Each drive wheel's gearmotor hangs in the side of a plastic chassis, and this part joins the two. Take the axle and the chassis's outer face as datum.

The gearbox lies on the inner side: 52 mm across, with a 28 mm pilot, 5 mm high, and four M4 threads on a 45 mm circle, at 45°. A bearing housing with a 54 mm flange lies on the outer side. It uses the same four screws and must still catch the pilot. The chassis has four M5 inserts at ±34 mm along and ±24 mm up, and an O-ring in a recess 57.6 mm across that needs a flat face to seal on.

The wheel's middle is 45.5 mm out. At worst it carries 158 N, with 65 N of side pull at 105 mm radius, and 11.5 N m of torque. Wet grass gets everywhere. We need 4,800 a year.

The part is flat, so I cut it by laser from 3 mm S235 sheet. It needs no tool, and zinc plating follows after tumbling.

Thickness is held down by the pilot: 5 mm high, it passes through 3 mm of plate and still reaches 2 mm into the bearing housing to centre it. The middle hole is 28.2 mm, so the plate doesn't fight that fit.

The outline is 84 × 66 mm with 8 mm corners. It covers the O-ring's recess all round and leaves 8 mm or more from each M5 screw's centre to the edge.

The worst moment is 158 × 45.5 + 65 × 105 = 14,000 N mm. Two screws, 48 mm from the other pair, take 146 N each. That acts 14.6 mm outside the housing's flange. Even if only 25 mm of plate width carries it, the stress is 146 × 14.6 / (25 × 3² / 6) = 57 MPa, against a yield of 235. The torque adds about 70 N of shear per screw.

The model, in build123d:

```python
"""Motor plate."""

import math
from build123d import *

PAD_SCREWS = [(x, z) for x in (-34, 34) for z in (-24, 24)]
GEARBOX_PCD = 45
PLATE = (84, 66, 3)
BEARING_D = 28


def circle_of(pcd, count, start=45):
    return [(pcd / 2 * math.cos(a), pcd / 2 * math.sin(a)) for a in (math.radians(start + 360 * k / count) for k in range(count))]


def plate(size, radius, holes):
    """Outline of a flat piece with its holes: (diameter, places)."""
    with BuildSketch() as flat:
        RectangleRounded(*size[:2], radius) if radius else Rectangle(*size[:2])
        for d, places in holes:
            with Locations(*places):
                Circle(d / 2, mode=Mode.SUBTRACT)
    return flat.sketch


with BuildPart() as mount:
    extrude(plate(PLATE, 8, [(BEARING_D + 0.2, [(0, 0)]), (4.5, circle_of(GEARBOX_PCD, 4)), (5.5, PAD_SCREWS)]), PLATE[2])

result = mount.part
```
